- Stops a spin coater's hinged lid when it has opened by 72°.
- Sizes are in the lid's own frame, from the hinge's axis: up along the lid's rear face, and out behind it.
- Lid side: a flat face 19.05 mm out and 126 mm wide, up to 46.5 mm high, with M6 threads at ±31.75 mm, 24.5 mm up.
- Fixed side: with the lid at 72°, a 127 mm wide bevel faces the bar 11 mm up, from 24.6 to 27.8 mm out. The bar swings in between two cheeks 127 mm apart.
- Load: about 12 N at the handle, 290 mm from the axis, already tips the machine. The stop therefore sees up to 3.5 N m.
- Splashes of acetone and isopropanol.
- Quantity: 400 a year.

The bar meets the bevel with its lower long edge, so that edge lies 11 mm above the hinge's axis. The bevel begins 24.6 mm out and the lid's face is at 19.05 mm. A bar thinner than 5.6 mm would miss it. At 7.6 mm thick, the outer 2 mm of the edge lands.

The force there is 3.5 N m / 0.0256 m = 137 N. Spread over 120 mm of length it presses with 137 / (120 × 2) = 0.6 MPa. Polypropylene takes that easily and stands the solvents. The 120 mm length leaves 3.5 mm to each cheek.

The bar is 27 mm high, from 11 to 38 mm up, which gives the two M6 screws' 12 mm heads a full seat and puts the holes in its middle, so that it fits either way up. At 24 mm high, the holes would lie 1.5 mm above its middle, and nothing would show which long edge goes down. Fitted upside down, its lower edge would lie 14 mm up instead of 11 mm: the lid would then open to 78° and land on only 0.2 mm of the bar. Outline and holes are milled from one side, so the holes are true to the edge that sets the lid's angle. The blank is then turned over and faced to thickness.

The model, in build123d:

```python
"""Stop bar.

The origin is the middle of the face that lies on the lid, 19.05 mm out and 24.5 mm up from the hinge's axis.
z points out behind the lid and y points down, so the edge that lands on the bevel is at y = 13.5.
The holes lie at y = 0, so that the bar fits either way up.
"""

from build123d import *

HINGE_Y, HINGE_Z = 133.35, 233
HINGE_BACK = 19.05
BAR_W, BAR_H, BAR_T, BAR_UP, BAR_SCREW_X, BAR_SCREW_Z = 120, 27, 7.6, 11, 31.75, 257.5
CLEARANCE = {2.5: 2.9, 3: 3.4, 4: 4.5, 5: 5.5, 6: 6.6}
DOWN = (Align.CENTER, Align.CENTER, Align.MAX)
TO_REAR = Rot(-90, 0, 0)


def within(frame, seats):
    """The seats as seen from a piece that stands at frame."""
    return [frame.inverse() * seat for seat in seats]


HINGE_AT = Pos(0, HINGE_Y, HINGE_Z)
BAR_AT = HINGE_AT * Pos(0, HINGE_BACK, BAR_UP + BAR_H / 2) * TO_REAR
BAR_SEATS = [Pos(s * BAR_SCREW_X, HINGE_Y + HINGE_BACK + BAR_T, BAR_SCREW_Z) * TO_REAR for s in (-1, 1)]


def pad(seats, width, height, radius, amount, mode=Mode.ADD):
    """Rounded rectangles, extruded along each seat's z."""
    with BuildSketch(*[Plane(seat) for seat in seats]) as sketch:
        RectangleRounded(width, height, radius)
    extrude(sketch.sketch, amount, mode=mode)


def holes(seats, d, depth):
    with Locations(*seats):
        Cylinder(d / 2, depth, align=DOWN, mode=Mode.SUBTRACT)


with BuildPart() as bar:
    pad([Location()], BAR_W, BAR_H, 1.5, BAR_T)
    holes(within(BAR_AT, BAR_SEATS), CLEARANCE[6], BAR_T)

result = bar.part
```
